The crocodile's tail curves because a tie rod, held at its front end by the trunk, steers the tail's tip. I need the trunk's anchor for that rod.

Use the upright tail hinge axis as origin, x to the animal's left and y toward the tail. A 40 mm square upright steel post, a tube with a 3 mm wall and corners rounded to 6 mm, is centred on x = 0, with its rear face at y = −90. The rod's ball joint must sit at x = −70, y = 0, on an upright M10 pin screwed into your part. A spacer holds the ball's centre 18 mm above your part's top face. The tail's hub turns within 28 mm of the origin, so keep out of that circle.

The rod pulls or pushes with up to 2.6 kN. It stays level, and as the tail wags it swings from about 6° to the right of y to 24° to the left. Twenty a year.

The pin stands behind the post and to one side, so the anchor is a flat arm that wraps the post's corner. It is laser cut from 10 mm S355 and tapped M10.

A square notch fits the corner. The plate runs 36 mm along the post's side and its rear face, and touches 28 mm of flat on each, between the rounded corners. Two welds at right angles resist the arm's turning better than one.

The outer end has an 18 mm radius round the hole. The edge facing the hub passes about 34 mm from the hinge axis, clear of the 28 mm circle.

The rod pulls above the plate, so thickness matters most. From the ball to mid-plate is 23 mm, which gives 2.6 kN × 23 mm = 60 N m. Across the hole 26 mm of width is left, and the stress is about 140 MPa, two fifths of yield.

The model, in build123d:

```python
"""Tie anchor. It wraps a corner of the rear post, and is welded along two of its faces.

The origin here is the tapped hole's axis, at the plate's underside; the tail's hinge axis stands at x = 70, y = 0.
"""

import math
from collections import namedtuple
from build123d import *

Z = Vector(0, 0, 1)
TAIL_Z = 735
TAIL_AT = Vector(0, 3230, TAIL_Z)
TUBE_40 = (40, 2)
HEAVY_40 = (40, 3)
BEAM = TUBE_40[0]
Insert = namedtuple("Insert", "bore seat width long short rim grub")
UC205 = Insert(25, 52, 17, 34.1, 14.3, 33.7, 5)
Housing = namedtuple("Housing", "insert length width bolts hole foot height middle bolt")
UCFL205 = Housing(UC205, 130, 68, 99, 16, 14, 27, 16, 12)
PIN = 10
Pivot = namedtuple("Pivot", "name unit tube hub collar plate reach head thread")
BIG = Pivot("Big", UCFL205, HEAVY_40, 140, 10, 8, 90, 32, 10)
REAR_POST_Y = TAIL_AT.Y - BIG.reach - BEAM / 2
LEVER_T = 10
LEVER_END = 15
TIP_LEVER = 70
TIE_Z = 780
TIE_FROM = Vector(-TIP_LEVER, TAIL_AT.Y, TIE_Z)


def outline(circles, corners=()):
    """The taut outline round circles (x, y, radius) and corners, of true arcs and straights."""
    discs = [*circles, *((x, y, 0) for x, y in corners)]
    reach = lambda disc, a: disc[0] * math.cos(a) + disc[1] * math.sin(a) + disc[2]
    tangents = []
    for p in discs:
        for q in discs:
            apart = math.dist(p[:2], q[:2])
            if apart > abs(p[2] - q[2]):
                a = math.atan2(q[1] - p[1], q[0] - p[0]) - math.acos((p[2] - q[2]) / apart)
                if all(reach(other, a) < reach(p, a) + 1e-6 for other in discs):
                    tangents.append((a % math.tau, p, q))
    tangents.sort()
    on = lambda disc, a: Vector(disc[0] + disc[2] * math.cos(a), disc[1] + disc[2] * math.sin(a))
    edges = []
    for (a, p, q), (b, _, _) in zip(tangents, tangents[1:] + tangents[:1]):
        edges.append(Edge.make_line(on(p, a), on(q, a)))
        if q[2]:
            edges.append(Edge.make_three_point_arc(on(q, a), on(q, a + (b - a) % math.tau / 2), on(q, b)))
    return Face(Wire(edges))


def plate(shape, thick, holes=()):
    """A flat piece with round holes (x, y, diameter); tapped holes are drawn at the thread's size."""
    with BuildPart() as piece:
        extrude(shape, amount=thick, dir=Z)
        for x, y, d in holes:
            with Locations((x, y)):
                Hole(d / 2)
    return piece.part


x, y, wrap = -TIE_FROM.X, REAR_POST_Y - TIE_FROM.Y, BEAM / 2 - 4
with BuildSketch() as shape:
    add(outline([(0, 0, LEVER_END + 3)], [(x - BEAM - wrap, y - wrap), (x + wrap, y - wrap), (x + wrap, y + BEAM)]))
    with Locations((x - BEAM / 2, y + BEAM / 2)):
        Rectangle(2 * BEAM, 2 * BEAM, align=(Align.MIN, Align.MAX), mode=Mode.SUBTRACT)

result = plate(shape.sketch, LEVER_T, [(0, 0, PIN)])
```
